Twenty wire drawing dies hang in front of a tank's back wall on a steel plate, 176 mm wide and 147 mm high, and this gasket keeps the tank's soap emulsion, at about 40 °C, from leaking out through the holes behind that plate. From the plate's bottom edge, M8 screws, sealed under their heads, pass at heights of 18 and 84 mm, 72 mm to each side of the middle, through 9 mm holes, and a 19.9 mm feed pipe passes at 127 mm on the middle line through a 24 mm hole in the wall; the bath stands at about 60 mm. The plate must end up 2.5 mm off the wall for the dies to meet their wires, which pull them sideways with 300 N in all, on average 167 mm in front of the plate's rear face; 40 gaskets are needed a year.

Five holes have to be sealed, two of them below the bath's level. One sheet under the whole plate would seal them all, but rubber keeps its volume: squeezed to 2.5 mm, a sheet this wide would have to spread 7 to 8 mm past every edge of the plate, against friction, and four M8 screws can't force that. The plate would stop almost 3 mm off the wall, nearly 0.5 mm too far. So the gasket is only a ring round each hole, with webs 4 mm wide that join the five rings into one piece. It is cut from 3 mm NBR, which stands the emulsion.

Fitted at 2.5 mm, the rubber has to be squeezed by 0.5 mm, or 17 %. The rings are 31 mm across round the screws and 40 mm round the pipe, so that a band at least 8 mm wide bears on the wall round every hole. About 12 kN in all squeezes them home, of the 40 kN or so that four M8 screws give. The screws' rings have 15 mm holes, which clear a spacer on each screw. The pipe's hole is 19.5 mm, 0.4 mm smaller than the pipe, so the rubber hugs it where the wall's 24 mm hole leaves a gap.

The plate also carries the dies. Their pull tries to rock it with 300 N × 0.167 m = 50 N·m, and rubber, which gives and creeps, would let the dies swing out of line. I therefore ask the die plate's designer for a steel spacer on each screw, 8.4 x 14 mm and 2.5 mm thick. The spacers set the distance and take the dies' pull, which adds only 50 N·m / 0.144 m = 350 N to the two screws on one side. That leaves the rubber nothing to do but seal, and 70 Shore A, a common grade of NBR sheet, is right for that.

The model, in CadQuery:

```python
"""Die plate gasket: five rings, joined by webs. x runs from the plate's middle, z up from the floor under the machine: the plate's bottom edge is at z = 900."""

import cadquery as cq

GASKET_T = 3  # squeezed to 2.5, which the spacers set
SPRAY_Z = 1027
FEED_PIPE_D = 20
PIPE_RING_D = 40
SCREW_RING_D = 31
SPACER_HOLE = 15  # clears the steel spacer 8.4 x 14 x 2.5 on each screw
WEB_W = 4  # the webs only hold the rings together


def corners(width, height, centre=(0, 0)):
    return [(centre[0] + i * width / 2, centre[1] + j * height / 2) for i in (-1, 1) for j in (-1, 1)]


DIE_PLATE_SCREWS = corners(144, 66, (0, 951))
LOW_LEFT, TOP_LEFT, LOW_RIGHT, TOP_RIGHT = DIE_PLATE_SCREWS
FEED_PIPE = (0, SPRAY_Z)
WEBS = [(LOW_LEFT, TOP_LEFT), (LOW_RIGHT, TOP_RIGHT), (TOP_LEFT, TOP_RIGHT), ((0, TOP_LEFT[1]), FEED_PIPE)]


def discs(points, d):
    return cq.Workplane("XZ").pushPoints(points).circle(d / 2).extrude(GASKET_T)


def web(a, b):
    """A level or upright strip between two points."""
    return (
        cq.Workplane("XZ")
        .moveTo((a[0] + b[0]) / 2, (a[1] + b[1]) / 2)
        .rect(abs(b[0] - a[0]) + WEB_W, abs(b[1] - a[1]) + WEB_W)
        .extrude(GASKET_T)
    )


gasket = discs(DIE_PLATE_SCREWS, SCREW_RING_D).union(discs([FEED_PIPE], PIPE_RING_D))
for ends in WEBS:
    gasket = gasket.union(web(*ends))
gasket = gasket.cut(discs(DIE_PLATE_SCREWS, SPACER_HOLE)).cut(discs([FEED_PIPE], FEED_PIPE_D - 0.5))

result = gasket
```
